The body of a tabletop humanoid robot, used indoors and built five times a year, needs a box that carries arms, neck and pelvis. Measured from the neck's axis at mid-height (y to the back, z up), each arm turns on a 20 mm journal from x = ±67.2 to ±74 at y = 0, z = 32.5, loading it with 0.37 N m; its servo slides in from the back, spline tip at x = ±66, and its ear screws, at y = ±5, z = -2.35 and 47.15, are driven from outside. A 20 mm neck hub passes up at x = y = 0 under a turntable at z = 54 whose corners sweep a radius of 32.2 mm, the pelvis plate, with a 16 x 28 mm opening for the leg leads centred on x = 0, y = 5, is screwed on below z = -53.5 at x = ±60.5, y = -11 and 29, an inner frame stops at y = -18 and is held there by two 2.9 mm tapping screws at x = ±22, z = 46.1, and removable panels close the front (142.8 x 101.8 x 2.4 mm, flush at y = -42, eight M3 screws) and the back (148 x 107 mm, on y = 38, four M3 screws), while leads must reach all limbs and the head.

Two removable panels leave a tube of 148 x 107 mm, open at both ends. It is printed in PETG on its front rim, with 2.4 mm walls and small supports under the front panel's seats and the arms' bearing bosses.

The arms set the main detail. A 5 mm boss inside each side wall lengthens the journal's bore to 7.4 mm, and a block ties the boss to the roof. The boss ends 0.6 mm short of the spline's tip, so the servo can slide past. The bore is 20.3 mm across and lies on its side in the printer, so its roof is two 45° slopes that need no support.

Corner gussets do two jobs: their front faces seat the chest panel and their rear faces stop the frame. Rails 7.2 mm square take the back panel's screws. Both panels screw into brass inserts, since they come off for repairs. Holes of 7 mm in the sides let a driver reach the servos' ear screws.

The part in CadQuery (millimetres):

```python
"""Torso shell."""

import math
import cadquery as cq

WALL = 2.4  # shells and panels: four beads
JOURNAL_RUN = 0.3
HUB_RUN = 0.6
LEAD = 0.4  # lead-in chamfers
CLEAR_3 = 3.4
PILOT_29 = 2.3
INSERT_D = 4
INSERT_L = 5
SERVO_L = 40.4
SERVO_NEAR = 10.1  # from the output's axis to the near end
EAR_PITCH, EAR_ACROSS = 49.5, 10
FAR_HOLES = [(SERVO_NEAR - SERVO_L / 2 - EAR_PITCH / 2, s * EAR_ACROSS / 2) for s in (-1, 1)]
NEAR_HOLES = [(x + EAR_PITCH, y) for x, y in FAR_HOLES]
DISC_D = 20
POST_L = 8  # depth of the pilots for the inner frame's screws
PELVIS_SCREWS = [(s * 60.5, y) for s in (-1, 1) for y in (-11, 29)]
LEG_WAY_W, LEG_WAY_L, LEG_WAY_Y = 16, 28, 5  # the leg leads' way through pelvis and floor
TORSO_W, TORSO_H, SHELL_CORNER, RIM_CHAMFER = 148, 107, 3.5, 0.5
TORSO_FRONT, TORSO_BACK = -42, 38
ROOM_X, ROOM_Z = TORSO_W / 2 - WALL, TORSO_H / 2 - WALL
GUSSET, CORNER_SCREW = 23.5, (13, 4.3)  # panel screws, from the inner corner
RAIL, BACK_SCREW = 7.2, 3  # corner rails that take the back panel's screws
BACK_SCREWS = [(a * (ROOM_X - BACK_SCREW), b * (ROOM_Z - BACK_SCREW)) for a in (-1, 1) for b in (-1, 1)]
SHOULDER_DROP = 21
SHOULDER_UP = TORSO_H / 2 - SHOULDER_DROP
EAR_WAY = 7
BEARING_D, BEARING_L = 26, 5  # boss inside the wall, in which the shoulder's journal runs
ARM_WAY_D, ARM_WAY_Y = 12, 21
NECK_WAY, NECK_WAY_L, NECK_WAY_W = (-28, 30), 18, 8  # for the leads of head and neck, outside the sweep of the turntable's corners
FRAME_Y = -18
FRAME_SCREW_X, FRAME_LUG = 22, 10


def block(x, y, z):
    """A box between two values on each axis."""
    corner = tuple(min(pair) for pair in (x, y, z))
    return cq.Workplane(origin=corner).box(*(abs(b - a) for a, b in (x, y, z)), centered=False)


def boss(at, way, d, length):
    return cq.Workplane(cq.Plane(at, normal=way)).circle(d / 2).extrude(length)


def bore(at, way, d, depth, lead=0.0):
    """The tool for a hole from a point on a face, with a lead-in at its mouth."""
    tool = boss(at, way, d, depth)
    if lead:
        tool = tool.union(cq.Workplane(obj=cq.Solid.makeCone(d / 2 + lead, d / 2, lead, cq.Vector(*at), cq.Vector(*way))))
    return tool


def lying_bore(at, way, up, d, depth):
    """A bearing bore that lies on the filament printer: its roof is two slopes of 45 degrees and a short bridge, so that no support roughens it."""
    flank, roof = d / math.sqrt(8), d / 2 + LEAD
    gable = (
        cq.Workplane(cq.Plane(at, up, way))
        .polyline([(flank, -flank), (roof, roof - 2 * flank), (roof, 2 * flank - roof), (flank, flank)])
        .close()
        .extrude(depth)
    )
    return bore(at, way, d, depth, LEAD).union(gable)


def both(size):
    return -size / 2, size / 2


def across(y):
    """A workplane at y, with the product's x and z as its axes; its normal points to the front."""
    return cq.Workplane("XZ", origin=(0, y, 0))


def corner_screws(w, h):
    a, b = CORNER_SCREW
    return [(i * (w / 2 - WALL - u), j * (h / 2 - WALL - v)) for i in (-1, 1) for j in (-1, 1) for u, v in ((a, b), (b, a))]


def gusset(w, h, i, j, y, length, leg=GUSSET):
    x, z = w / 2 - WALL / 2, h / 2 - WALL / 2
    points = [(i * x, j * z), (i * (x - leg - WALL), j * z), (i * x, j * (z - leg - WALL))]
    return across(y).polyline(points).close().extrude(length)


seat = TORSO_FRONT + WALL
depth = TORSO_BACK - TORSO_FRONT
room = across(TORSO_BACK).rect(2 * ROOM_X, 2 * ROOM_Z).extrude(depth).edges("|Y").fillet(SHELL_CORNER - WALL)
shell = (
    across(TORSO_BACK)
    .rect(TORSO_W, TORSO_H)
    .extrude(depth)
    .edges("|Y")
    .fillet(SHELL_CORNER)
    .faces("<Y")
    .chamfer(RIM_CHAMFER)
    .cut(room)
)

# the chest panel's seat, and the frame's stop
for i, j in ((1, 1), (-1, 1), (-1, -1), (1, -1)):
    shell = shell.union(gusset(TORSO_W, TORSO_H, i, j, FRAME_Y, FRAME_Y - seat))
for x, z in corner_screws(TORSO_W, TORSO_H):
    shell = shell.cut(bore((x, seat, z), (0, 1, 0), INSERT_D, INSERT_L + 1.5))

for x, z in BACK_SCREWS:
    a, b = math.copysign(1, x), math.copysign(1, z)
    shell = shell.union(block((a * (ROOM_X - RAIL), a * ROOM_X), (FRAME_Y, TORSO_BACK), (b * (ROOM_Z - RAIL), b * ROOM_Z)))
    shell = shell.cut(bore((x, TORSO_BACK, z), (0, -1, 0), INSERT_D, INSERT_L + 1.5))

for s in (-1, 1):
    x = s * FRAME_SCREW_X
    inward, outward = (-s, 0, 0), (s, 0, 0)
    shell = shell.union(block((x - FRAME_LUG / 2, x + FRAME_LUG / 2), (seat, FRAME_Y), (ROOM_Z - FRAME_LUG, ROOM_Z)))
    shell = shell.cut(bore((x, FRAME_Y, ROOM_Z - FRAME_LUG / 2), (0, -1, 0), PILOT_29, POST_L, LEAD))
    shell = shell.union(boss((s * ROOM_X, 0, SHOULDER_UP), inward, BEARING_D, BEARING_L))
    # ties the boss to the corner rail
    shell = shell.union(block((s * (ROOM_X - BEARING_L), s * ROOM_X), both(BEARING_D), (SHOULDER_UP, ROOM_Z)))
    shell = shell.cut(lying_bore((s * TORSO_W / 2, 0, SHOULDER_UP), inward, (0, 1, 0), DISC_D + JOURNAL_RUN, WALL + BEARING_L))
    shell = shell.cut(bore((s * TORSO_W / 2, ARM_WAY_Y, SHOULDER_UP), inward, ARM_WAY_D, WALL, LEAD))
    shell = shell.cut(bore((s * ROOM_X, ARM_WAY_Y, SHOULDER_UP), outward, ARM_WAY_D, WALL, LEAD))
    for z, y in FAR_HOLES + NEAR_HOLES:
        shell = shell.cut(bore((s * TORSO_W / 2, y, SHOULDER_UP + z), inward, EAR_WAY, WALL + RAIL))

shell = shell.cut(bore((0, 0, TORSO_H / 2), (0, 0, -1), DISC_D + HUB_RUN, WALL, LEAD))

neck_x, neck_y = NECK_WAY
shell = shell.cut(cq.Workplane(origin=(neck_x, neck_y, ROOM_Z)).slot2D(NECK_WAY_L, NECK_WAY_W).extrude(WALL))
around_neck_way = cq.selectors.BoxSelector(
    (neck_x - NECK_WAY_L / 2 - 1, neck_y - NECK_WAY_W / 2 - 1, ROOM_Z - 1),
    (neck_x + NECK_WAY_L / 2 + 1, neck_y + NECK_WAY_W / 2 + 1, TORSO_H / 2 + 1),
    boundingbox=True,
)
shell = shell.edges(around_neck_way).edges("not |Z").chamfer(LEAD)

leg_way = (
    cq.Workplane(origin=(0, LEG_WAY_Y, -ROOM_Z))
    .rect(LEG_WAY_W, LEG_WAY_L)
    .extrude(-WALL)
    .edges("|Z")
    .fillet(4)
)
shell = shell.cut(leg_way)
for x, y in PELVIS_SCREWS:
    shell = shell.cut(bore((x, y, -ROOM_Z), (0, 0, -1), CLEAR_3, WALL))

result = shell
```
